The rear skirt of a robot is a formed ABS shell, 3 mm thick, and this part joins one of its flanks to the steel chassis plate; 200 are needed a year. Take as datum the top of the 6.35 mm plate at a 4.5 mm hole. The plate's edge is 11 mm outboard of the hole, and the skirt's inner wall is 28 mm outboard at that level, curving inward by about 5 mm toward both ends of the part; the skirt runs from 80 mm below the datum to 77 mm above it, where another shell begins whose lower edge needs backing from inside. Luggage may push the skirt inward with 200 N at 44 mm below the plate's top, and the screw is driven from below.

A small block at the plate's level would leave the skirt's foot free to fold inward. I use a tall rib instead, bonded to the wall from 44 mm below the datum to 85 mm above it. Its top passes the skirt's edge and backs the next shell by 7 mm.

The material is ABS, like the skirt, so solvent welds the two. The rib's face follows the wall's curve with a thin glue gap, and printing makes that curve without a tool.

The rib is 18 mm wide and 13 mm deep, and passes the plate's edge with 4 mm to spare. The push bends it with 200 N × 44 mm = 8.8 N m, which is 17 MPa. Printed on its side, its layers run along the rib, where ABS bears about 30 MPa; across the layers it would bear much less.

A foot, 16 mm high, stands on the plate with a 5 mm hole for an M4 insert. A sloping web ties it to the rib.

The model, in FreeCAD:

```python
"""Rear wing lug."""

import math
import FreeCAD as App
import Part
from FreeCAD import Vector

WALL = 3  # of all formed shells
BOND = 0.15  # glue line
COVER_X = 311
COVER_Z = 130
COVER_R = 158
FLARE = 56  # how far from a wheel cover the side swells out to it
SIDE_ROWS = [(-10, 235), (26, 245), (75, 254), (135, 260), (230, 265), (330, 270), (420, 267), (500, 259), (625, 246), (780, 230), (1000, 208), (1170, 188), (1210, 184)]
SKIRT_ROWS = [(-10, 308, 244, 186, 104), (26, 308, 264, 206, 92), (50, 308, 274, 215, 68), (75, 307, 278, 219, 51), (135, 307, 277, 218, 40),
              (184, 304, 270, 215, 30), (230, 302, 266, 215, 26), (330, 298, 262, 215, 26)]
FRONT_ROWS = SKIRT_ROWS + [(420, 293, 256, 213, 26), (470, 288, 249, 211, 26), (550, 272, 235, 207, 26), (625, 257, 223, 204, 25), (700, 243, 213, 201, 24),
                           (780, 227, 199, 199, 23), (860, 210, 183, 197, 22), (940, 191, 165, 195, 21), (1000, 172, 147, 193, 20), (1050, 152, 129, 189, 20),
                           (1090, 133, 111, 186, 21), (1130, 111, 92, 181, 26), (1155, 95, 80, 177, 34), (1170, 86, 73, 175, 38), (1210, 66, 58, 171, 38)]
REAR_ROWS = SKIRT_ROWS + [(420, 285, 263, 220, 40), (490, 270, 270, 223, 56), (550, 261, 261, 222, 60), (800, 223.5, 223.5, 206, 52), (1040, 187.5, 187.5, 188, 40),
                          (1080, 181.5, 181.5, 185, 40), (1130, 172, 172, 179, 48), (1170, 160, 160, 172, 66), (1210, 144, 144, 164, 70)]
T6 = 6.35
INSERT_HOLE = 5
BASE_Z, BASE_T = 100, T6
BASE_TOP = BASE_Z + BASE_T
LUG_W, LUG_H, LUG_TAIL = 18, 16, 9
SKIRT_LUG_X, SKIRT_LUG_REACH, SKIRT_LUG_LEG, SKIRT_LUG_Z = ((122, 258), (148, 258)), 28, 13, (62, 178, 191)  # x in front and behind; the heights: foot, top in front, and top behind, where it laps the shell
FRONT = -1


def ease(t):
    t = min(max(t, 0), 1)
    return t * t * (3 - 2 * t)


def steps(first, last, count):
    return [first + (last - first) * k / count for k in range(count + 1)]


def solve(function, low, high):
    """Where a rising function passes zero."""
    for _ in range(40):
        low, high = (low, middle) if function(middle := (low + high) / 2) > 0 else (middle, high)
    return low


def between(rows, at):
    """A row's sizes anywhere between the given rows, on curves that never overshoot them."""
    k = min(max(sum(row[0] <= at for row in rows) - 1, 0), len(rows) - 2)
    span = rows[k + 1][0] - rows[k][0]
    t = (at - rows[k][0]) / span
    sizes = []
    for i in range(1, len(rows[0])):
        before, rate, after = ((rows[j + 1][i] - rows[j][i]) / (rows[j + 1][0] - rows[j][0]) for j in (max(k - 1, 0), k, min(k + 1, len(rows) - 2)))
        start, end = (2 * rate * other / (rate + other) if rate * other > 0 else 0 for other in (before, after))
        sizes.append(rows[k][i] + span * (rate * t * t * (3 - 2 * t) + start * t * (1 - t) ** 2 + end * t * t * (t - 1)))
    return sizes


def skin_row(half, z):
    return *between(FRONT_ROWS if half == FRONT else REAR_ROWS, z), *between(SIDE_ROWS, z)


def skin_xy(half, z, u):
    """The outside at height z. u runs from the middle (0) over the face (to 1), round the corner (to 2) and along the side to the seam (3)."""
    deep, corner_y, corner_x, blend, wide = skin_row(half, z)
    face_end, side_start = corner_x - blend, corner_y - blend

    def face_y(x):
        return deep - (deep - corner_y) * (x / corner_x) ** 2

    def side_x(y):
        t = 1 - y / corner_y
        return corner_x + (wide - corner_x) * (0.35 * t + 0.65 * ease(t))

    if u <= 1:
        x, y = face_end * u, face_y(face_end * u)
    elif u <= 2:
        t = u - 1
        x = (1 - t) ** 2 * face_end + 2 * t * (1 - t) * corner_x + t * t * side_x(side_start)
        y = (1 - t) ** 2 * face_y(face_end) + 2 * t * (1 - t) * corner_y + t * t * side_start
    else:
        y = side_start * (3 - u)
        x = side_x(y)
    off_cover = math.hypot(y, z - COVER_Z) - COVER_R
    swell = math.exp(-off_cover / FLARE) if off_cover > 0 else 1.4 - 0.4 * math.exp(off_cover / FLARE / 0.4)
    return x * (1 + (COVER_X / side_x(y) - 1) * swell), half * y


def skin_normal(half, z, u):
    (x0, y0), (x1, y1), (x2, y2), (x3, y3) = (skin_xy(half, *at) for at in ((z, u - 0.002), (z, u + 0.002), (z - 0.5, u), (z + 0.5, u)))
    return Vector(x1 - x0, y1 - y0, 0).cross(Vector(x3 - x2, y3 - y2, 1)).normalize() * -half


def skin_point(half, z, u, depth=0):
    """The point at height z that lies so deep under the outside."""
    point = Vector(*skin_xy(half, z, u), z)
    if not depth:
        return point
    n = skin_normal(half, z, u)
    return point - Vector(n.x, n.y, 0) * (depth / (1 - n.z ** 2))


def skin_u(half, z, x):
    return solve(lambda u: skin_xy(half, z, u)[0] - abs(x), 0, 3)


def skirt_lug_places(half, x):
    """A pair of skirt lugs, each about its screw on the base plate, its own x pointing at the wall."""
    u = skin_u(half, BASE_TOP, x)
    n = skin_normal(half, BASE_TOP, u)
    out = Vector(n.x, n.y, 0).normalize()
    at = skin_point(half, BASE_TOP, u, WALL) - out * SKIRT_LUG_REACH
    return [App.Placement(Vector(side * at.x, at.y, BASE_TOP), App.Rotation(Vector(0, 0, 1), math.degrees(math.atan2(out.y, side * out.x)))) for side in (1, -1)]


x = SKIRT_LUG_X[1][1]
top = SKIRT_LUG_Z[2]
lift = 0

place, u = skirt_lug_places(FRONT, x)[0], skin_u(FRONT, BASE_TOP, x)
to_local = place.inverse()


def wall(z):
    near = [to_local.multVec(skin_point(FRONT, z, u + du, WALL)) for du in steps(-0.2, 0.2, 100)]
    return min(p.x for p in near if abs(p.y) < LUG_W / 2 + 0.5) - BOND / 2, z - BASE_TOP


face = [wall(z) for z in steps(SKIRT_LUG_Z[0], top, 16)]
leg = [(r - SKIRT_LUG_LEG, z) for r, z in face[::-1]]
foot = [(leg[0][0], 3 * LUG_H), (LUG_TAIL / 2, LUG_H), (-LUG_TAIL, LUG_H), (-LUG_TAIL, 0), (SKIRT_LUG_REACH - SKIRT_LUG_LEG, 0)]
back = [leg[0], *[(r, z + lift) for r, z in foot], (foot[-1][0], -BASE_T - 2), leg[-1]]

curve = Part.BSplineCurve()
curve.interpolate([Vector(r, 0, z) for r, z in face])
outline = Part.makePolygon([Vector(r, 0, z) for r, z in [face[-1], *back, face[0]]])
profile = Part.Face(Part.Wire([curve.toShape(), *outline.Edges]))

rib = profile.extrude(Vector(0, -LUG_W / 2, 0)).fuse(profile.extrude(Vector(0, LUG_W / 2, 0))).removeSplitter()
rib = rib.cut(Part.makeCylinder(INSERT_HOLE / 2, 11, Vector(0, 0, lift)))

result = rib
Part.show(result)
```
